Please draw up a bracket that holds the camera behind the nose of a small indoor robot, 1,000 a year.

Use the floor plate's top as z = 0, and the line through the two fixing screws as x = 0, with x forward. The screws are M3, come up from below at y = ±9, and need their threads in the bracket, as nobody can reach a nut there. The floor's holes are oversize, so that the lens can be centred.

The camera looks forward along y = 0, z = 47. Its board is 32 mm square, with M2 holes on 28 x 28 mm, and stands on posts 5 mm long. The board's back must lie at x = -6. A plug on its back, 9.9 mm wide and 4.5 high, is centred at z = 53 and stands out 8 mm.

The nose wall is at x = 10.6, the deck above at z = 66, and there are lugs beyond y = ±24. The camera weighs 12 g.

With only 12 g to hold, position matters more than strength. One fold in 2 mm aluminium sheet gives a foot and an upright; it is laser-cut, bent and powder coated.

The posts put the upright's front face at x = -11. The upright is 36 mm wide, which leaves 4 mm from the M2 holes' centres to the edge, and it ends at z = 65, just under the deck. The foot is 20 mm long and runs forward under the camera, where it stops 3.6 mm short of the nose wall.

The plug stands out further than the posts are long, so it has to pass through the upright. A 14 x 9 mm window centred at z = 53 gives it about 2 mm all round.

The two foot holes are 4.2 mm, for self-clinching M3 nuts, so the screws go in from below with nothing to hold above. The free corners are rounded to R3.

The model, in build123d:

```python
"""Camera bracket. The foot stands on z = 0 and points to +x; the back is x = 0."""

from build123d import *

SIDES = (-1, 1)  # right, left
CLEAR = {2: 2.4, 2.5: 2.9, 3: 3.4, 4: 4.5}  # clearance holes, ISO 273 medium
CLINCH = {3: (4.2, 6.3, 1.5), 4: (5.4, 7.9, 2)}  # self-clinching nuts: hole, body, height
SHEET = 2  # every fold has an inside radius of one thickness
UNDERSIDE_Z = 17
FLOOR_Z = UNDERSIDE_Z + SHEET
CAMERA_Z = 66
CAMERA_HOLES = 28
CAMERA_BRACKET_W, CAMERA_BRACKET_FOOT, CAMERA_BRACKET_HOLES, CAMERA_WINDOW = 36, 20, (13, 9), (14, 9)
CAMERA_SOCKET_UP = 6


def folded_section(*points, thickness=SHEET):
    """Section of a folded strip: one face runs through the points, the metal lies to its left."""
    corners = [Vector(p) for p in points]
    normals = [Vector(-(b - a).Y, (b - a).X).normalized() for a, b in zip(corners, corners[1:])]
    pairs = list(zip([normals[0], *normals], [*normals, normals[-1]]))
    others = [c + (m + n) * thickness / (1 + m.dot(n)) for c, (m, n) in zip(corners, pairs)]
    with BuildSketch(mode=Mode.PRIVATE) as section:
        Polygon(*others[::-1], *corners, align=None)
        for corner, other, (m, n) in list(zip(corners, others, pairs))[1:-1]:
            outside, inside = (corner, other) if m.cross(n).Z > 0 else (other, corner)
            fillet(section.vertices().sort_by_distance(inside)[0], thickness)
            fillet(section.vertices().sort_by_distance(outside)[0], 2 * thickness)
    return section.sketch


middle = CAMERA_Z - FLOOR_Z
section = folded_section((0, middle + CAMERA_BRACKET_W / 2), (0, 0), (CAMERA_BRACKET_FOOT, 0))
with BuildPart() as bracket:
    with BuildSketch(Plane.XZ):
        add(section)
    extrude(amount=CAMERA_BRACKET_W / 2, both=True)
    fillet(bracket.edges().filter_by(Axis.X).group_by(Axis.Z)[-1] + bracket.edges().filter_by(Axis.Z).group_by(Axis.X)[-1], 3)
    with Locations(*[(CAMERA_BRACKET_HOLES[0], s * CAMERA_BRACKET_HOLES[1]) for s in SIDES]):
        Hole(CLINCH[3][0] / 2)
    with BuildSketch(Plane.YZ):
        with Locations((0, middle)), GridLocations(CAMERA_HOLES, CAMERA_HOLES, 2, 2):
            Circle(CLEAR[2] / 2)
        with Locations((0, middle + CAMERA_SOCKET_UP)):
            RectangleRounded(*CAMERA_WINDOW, 2)
    extrude(amount=SHEET, mode=Mode.SUBTRACT)

result = bracket.part
```
